Our cryopump leaves the factory with its KF25 roughing port shut. Please design the cover, which the customer takes off to connect a pumping line.

Take the sealing face as datum. A centring ring 26.0 mm across reaches 2 mm past that face into the cover. It carries an O-ring of 28 mm bore and 5 mm cord, which seals on the flat round it. A standard hinged clamp grips a rim 40 mm across and 3 mm thick at its edge, with a back that slopes at 15°. The clamp is open behind the rim to 32 mm across.

One side sees high vacuum and the other air, so the cover carries 1 bar. When the pump warms up, the inside may rise to 20 kPa above the atmosphere. It is baked at up to 70 °C. We need 400 a year.

The clamp and centring ring settle the outline, so what remains is a floor that holds 1 bar and cannot leak. The blank is turned in one piece from 304 bar, with no joint in it. Turning also leaves the tool marks running round the face with the O-ring, where they do not form a path across it.

The recess is 26.2 mm across and 2.5 mm deep. That gives the centring ring 0.2 mm of play and 0.5 mm of depth to spare, so the ring does not bottom.

Overall thickness is 5 mm, which leaves a 2.5 mm floor. Its bending stress is about 1.24 × 0.1 MPa × 13.1² / 2.5² = 3.4 MPa, far below the 205 MPa yield of 304.

The 15° back runs from the 40 mm rim down to 28 mm, so the middle stands clear inside the clamp's 32 mm opening.

The model, in build123d:

```python
"""KF25 blank."""

from math import radians, tan
from build123d import *

KF25 = (40, 26.2, 28, 24)
KF_RIM = 3
KF_RECESS = 2.5
KF_TAPER = 15
BLANK_T = 5
DOWN = Vector(0, 0, -1)
ON_BASE = (Align.CENTER, Align.CENTER, Align.MIN)


def disc(d, z0, z1, mode=Mode.ADD):
    with Locations((0, 0, (z0 + z1) / 2)):
        Cylinder(d / 2, abs(z1 - z0), mode=mode)


def bore(d, z0, z1):
    disc(d, z0, z1, Mode.SUBTRACT)


def kf_flange(size, face):
    """A KF rim whose face looks up."""
    rim, recess, tube, _ = size
    disc(rim, face - KF_RIM, face)
    with Locations(Plane((0, 0, face - KF_RIM), z_dir=DOWN)):
        Cone(rim / 2, tube / 2, (rim - tube) / 2 * tan(radians(KF_TAPER)), align=ON_BASE)
    bore(recess, face - KF_RECESS, face)


size = KF25

with BuildPart() as p:
    disc(size[2], -BLANK_T, 0)
    kf_flange(size, 0)

result = p.part
```
